- Shields a safety scanner that hangs at the front corner of a driverless tractor; one on each side.
- x runs back, y out from the centre line, z up from the floor.
- Scanner head: axis at x 56, y 419, radius 38, underside at z 86. It looks out at z 102–120, and that view must stay open.
- Chassis: side face at y 395, nose face at x 80, joined by a 50 mm outside radius. The bumper plate on the nose face reaches out to y 220.
- Room: z 50 to 80; no further out than y 500, no further forward than x −20.
- Load: a 120 kg person standing on the outer corner, 1,200 N.
- Knocks from pallets and trolley wheels.
- Quantity: 400 a year.

A knock must reach steel before it reaches the scanner, yet only 30 mm of height is free. A flat 15 mm plate of S235 fits there, and its edge takes the knock in the plate's own plane.

The outer corner is an arc of 54 mm about the scanner's axis, so it stands 16 mm beyond the head. The inner edge follows the chassis corner and is welded to it. The side tapers back to x 450, where 16 mm of width remains, so a passing post slides off.

A person on the corner stands 109 mm from the chassis. Across the 222 mm of plate there, that gives 1,200 × 109 / (222 × 15² / 6) = 16 MPa. The plate has no top or bottom, so the same laser-cut piece is turned over for the other side.

The part in CadQuery (millimetres):

```python
"""Foot guard. x and y are the tractor's; z = 0 is the middle of the plate's thickness, 63.5 above the floor."""

import cadquery as cq

HALF, FRAME_T = 395, 10
SKIRT_X = 80
SKIRT_R = 40
BAY_FRONT = 450
CORNER_X, CORNER_Y = 56, 419
GUARD_R = 54
GUARD_X, GUARD_Y = CORNER_X - GUARD_R, CORNER_Y + GUARD_R
GUARD_INNER = 226
GUARD_CHEEK = 112
FOOT_T = 15

# x, y and corner radius
outline = [
    (BAY_FRONT, HALF, 0),
    (SKIRT_X, HALF, SKIRT_R + FRAME_T),
    (SKIRT_X, GUARD_INNER, 0),
    (SKIRT_X - 26, GUARD_INNER, 10),
    (GUARD_X, 355, 40),
    (GUARD_X, GUARD_Y, GUARD_R),
    (GUARD_CHEEK + 20, GUARD_Y, 80),
    (BAY_FRONT, HALF + 16, 8),
]

part = (
    cq.Workplane("XY", origin=(0, 0, -FOOT_T / 2))
    .polyline([(x, y) for x, y, _ in outline])
    .close()
    .extrude(FOOT_T)
)

for x, y, radius in outline:
    if radius:
        part = part.edges(cq.selectors.NearestToPointSelector((x, y, 0))).fillet(radius)

result = part
```
